In a small quadcopter, a raised plate carries the flight controller above the power board. Positions are from the body's centre, with y toward the nose; heights are from the deck.

- Stands on four round spacers, 6 mm across and 10 mm high, with M3 threads, at x ±28, y ±35.
- Carries a 30 g controller, 38 × 44 mm, centred on a 20 × 30 mm adhesive pad.
- A flat lead rises at x 0, y 38 to the controller's front.
- Two battery leads, 6.5 mm thick, run aft from y −22 at x ±6.5. Their tops are 11.1 mm above the deck.
- Speed controllers stand at both sides, beyond x ±33.
- Must not short the boards below it.
- Outdoor use in dry weather; 200 a year.

The load is only 0.3 N, so stiffness hardly matters, but the plate lies just above live boards. I choose 2 mm phenolic laminate, which insulates and can be routed from sheet without a mould.

The plate is 65 × 84 mm over four lugs, each with a 3.4 mm hole for its spacer screw. Between the front lugs the edge steps back to y 25, so the flat lead at y 38 rises freely. The battery leads stand 1.1 mm higher than the plate's underside. A tail notch, 26 mm wide and reaching to y −20, lets them pass. The outer edges stop at x 32.5, short of the speed controllers.

Inside corners have radii of 2 mm, so a small router bit can cut them. There is also a notch in the right side, and two slots of 26 × 4 mm.

CAD program (FreeCAD, mm):

```python
"""Controller plate. z = 0 is its underside, 10 mm above the deck."""

import math

import FreeCAD as App
import Part
from FreeCAD import Vector

CLEAR = {2.5: 2.9, 3: 3.4}
PLATE_T = 2
TRAY_POST, TRAY_EAR = (28, 35), (9, 14)  # controller plate
TRAY_FRONT, TRAY_REAR, TRAY_SIDE_NOTCH, TRAY_TAIL_NOTCH = 25, -30, (22.5, 19), (13, -20)
TRAY_SLOT, TRAY_SLOT_AT = (26, 4), (-22, 18)


def sides(*points):
    """The points and their mirror images across the length of the body."""
    return [(side * x, y) for x, y in points for side in (-1, 1)]


def quarters(*points):
    return [(x, end * y) for x, y in sides(*points) for end in (-1, 1)]


def outline(*corners):
    """A polygon of rounded corners (x, y, radius), given anticlockwise."""
    points = [Vector(x, y, 0) for x, y, radius in corners]
    arcs = []
    for i, (x, y, radius) in enumerate(corners):
        point = points[i]
        back = (points[i - 1] - point).normalize()
        ahead = (points[(i + 1) % len(points)] - point).normalize()
        half = back.getAngle(ahead) / 2
        inward = (back + ahead).normalize()
        reach = radius / math.tan(half)
        arcs.append((point + back * reach,
                     point + inward * (radius / math.sin(half) - radius),
                     point + ahead * reach))
    edges = []
    for i, (start, middle, end) in enumerate(arcs):
        edges.append(Part.Arc(start, middle, end).toShape())
        edges.append(Part.LineSegment(end, arcs[(i + 1) % len(arcs)][0]).toShape())
    return Part.Face(Part.Wire(edges))


def slot(length, width):
    """A slot along x through the plate, centred on the origin."""
    r = width / 2
    c = length / 2 - r
    wire = Part.Wire([
        Part.LineSegment(Vector(-c, -r, 0), Vector(c, -r, 0)).toShape(),
        Part.Arc(Vector(c, -r, 0), Vector(c + r, 0, 0), Vector(c, r, 0)).toShape(),
        Part.LineSegment(Vector(c, r, 0), Vector(-c, r, 0)).toShape(),
        Part.Arc(Vector(-c, r, 0), Vector(-c - r, 0, 0), Vector(-c, -r, 0)).toShape(),
    ])
    return Part.Face(wire).extrude(Vector(0, 0, PLATE_T))


x, y = TRAY_POST[0] + TRAY_EAR[0] / 2, TRAY_POST[1] + TRAY_EAR[1] / 2
ear, (side_x, side_y), (tail_x, tail_y) = x - TRAY_EAR[0] - 1, TRAY_SIDE_NOTCH, TRAY_TAIL_NOTCH
plate = outline((x, -y, 4), (x, -side_y, 1), (side_x, -side_y, 2), (side_x, side_y, 2), (x, side_y, 1), (x, y, 4), (ear, y, 4), (ear, TRAY_FRONT, 2),
                (-ear, TRAY_FRONT, 2), (-ear, y, 4), (-x, y, 4), (-x, -y, 4), (-ear, -y, 4), (-ear, TRAY_REAR, 2), (-tail_x, TRAY_REAR, 1),
                (-tail_x, tail_y, 2), (tail_x, tail_y, 2), (tail_x, TRAY_REAR, 1), (ear, TRAY_REAR, 2), (ear, -y, 4)).extrude(Vector(0, 0, PLATE_T))

cuts = [
    slot(*TRAY_SLOT).translated(Vector(0, TRAY_SLOT_AT[1], 0)),
    slot(*TRAY_SLOT).rotated(Vector(0, 0, 0), Vector(0, 0, 1), 90).translated(Vector(TRAY_SLOT_AT[0], 0, 0)),
]
for hole_x, hole_y in quarters(TRAY_POST):
    cuts.append(Part.makeCylinder(CLEAR[3] / 2, PLATE_T, Vector(hole_x, hole_y, 0)))

result = plate.cut(cuts)
Part.show(result)
```
